A small three-phase motor inside a conveyor drum needs its stator winding. Lengths are from the middle of the stack, angles from one common line.

- Supply is 400 V, 50 Hz. Running speed is near 2,800 rpm, and line current 0.32 A in star.
- The stack is 70 mm long with 12 slots, the first at 15° and the rest every 30°. Each lined and wedged slot leaves 59 mm² for the winding, and the liners stand 3 mm out of each end.
- Three earthed rods, 4 mm thick, pass on a 31 mm radius at 60°, 180° and 300°.
- Earthed bearing bosses reach 17.5 mm radius. The shields' floors lie 63 mm from the middle and their side walls at 33.3 mm radius.
- The ends must stay 2.5 mm from all earthed metal.
- Aim for 4.5 A/mm² or less; oil carries the heat away.
- 10,000 a year.

Near 2,800 rpm at 50 Hz means two poles. Twelve slots give each phase four, filled by two coils of 370 turns, so every slot holds 370 conductors.

Enamelled copper wire of 0.315 mm has 0.078 mm² of section, so 0.32 A gives 4.1 A/mm². The bare copper takes 28.8 of the 59 mm², about 49%, which still lets the coils be inserted.

The heads begin where the liners end, 38 mm from the middle, and are pressed to finish at 59 mm, 4 mm short of the shields' floors. They lie between 20.2 and 28.4 mm radius, at least 2.7 mm outside the bearing bosses.

At that outer radius they would come within 0.6 mm of the rods. Three flutes of 4.5 mm radius round the rods' centres restore 2.5 mm. Lacing and varnish then hold the shape.

The model, in build123d:

```python
"""Winding. The heads are pressed to three flutes, which keep them 2.5 from the tie rods."""

from math import cos, pi, tan
from build123d import *

STACK_L = 70
SLOTS = 12
SLOT_TOP = 19
SLOT_FLOOR = 27
SLOT_R = 1.5
TOOTH_W = 3.3
LINER_T, LINER_OUT, WEDGE_T, WEDGE_R, WEDGE_LAP = 0.25, 3, 0.35, 0.8, 3
HEAD_IN = 20.2
HEAD_OUT = 28.4
HEAD_TOP = 24
HEAD_FLUTE = 4.5
TIE_R = 31
BETWEEN = (60, 180, 300)  # tie rods
BASE = (Align.CENTER, Align.CENTER, Align.MIN)


def section(*points):
    """Half section to revolve about z, from (radius, z) corners; a third number is the corner's radius."""
    with BuildSketch(Plane.XZ) as half:
        Polygon(*[p[:2] for p in points], align=None)
        for r, z, corner in (p for p in points if len(p) == 3):
            fillet(half.vertices().sort_by_distance((r, z))[0], corner)
    return half.sketch


def round_about(radius, angles, z=0):
    return [Rot(0, 0, angle) * Pos(radius, 0, z) for angle in angles]


SLOT_ANGLES = [360 * (k + 0.5) / SLOTS for k in range(SLOTS)]


def slot_side(x, inset=0.0):
    return x * tan(pi / SLOTS) - (TOOTH_W / 2 + inset) / cos(pi / SLOTS)


def slot(top, inset=0.0):
    """A slot on +x between parallel teeth, from x = top to its floor."""
    floor = SLOT_FLOOR - inset
    with BuildSketch() as outline:
        Polygon(*[(x, side * slot_side(x, inset)) for x, side in ((top, -1), (floor, -1), (floor, 1), (top, 1))], align=None)
        fillet(outline.vertices().group_by(Axis.X)[-1], SLOT_R - inset)
    return outline.sketch


def slot_neck(inset=0.0):
    """The lined slot's narrow end, from the tooth tips as far as the wedge's legs reach."""
    top, legs = SLOT_TOP + inset, SLOT_TOP + WEDGE_LAP
    with BuildSketch() as outline:
        Polygon(*[(x, side * slot_side(x, LINER_T + inset)) for x, side in ((top, -1), (legs, -1), (legs, 1), (top, 1))], align=None)
        fillet(outline.vertices().group_by(Axis.X)[0], WEDGE_R - inset)
    return outline.sketch


# Phase papers lie between the coils in both heads
foot, top = STACK_L / 2 + LINER_OUT, STACK_L / 2 + HEAD_TOP
with BuildPart() as winding:
    revolve(section((HEAD_IN, foot), (HEAD_OUT, foot, 1), (HEAD_OUT, top, 2.5), (HEAD_IN, top, 2.5)), Axis.Z)
    with Locations(round_about(TIE_R, BETWEEN)):
        Cylinder(HEAD_FLUTE, top, align=BASE, mode=Mode.SUBTRACT)
    mirror(about=Plane.XY)
    with BuildSketch():
        with Locations(round_about(0, SLOT_ANGLES)):
            add(slot(SLOT_TOP + WEDGE_LAP, LINER_T))
            add(slot_neck(WEDGE_T))
    extrude(amount=foot, both=True)

result = winding.part
```
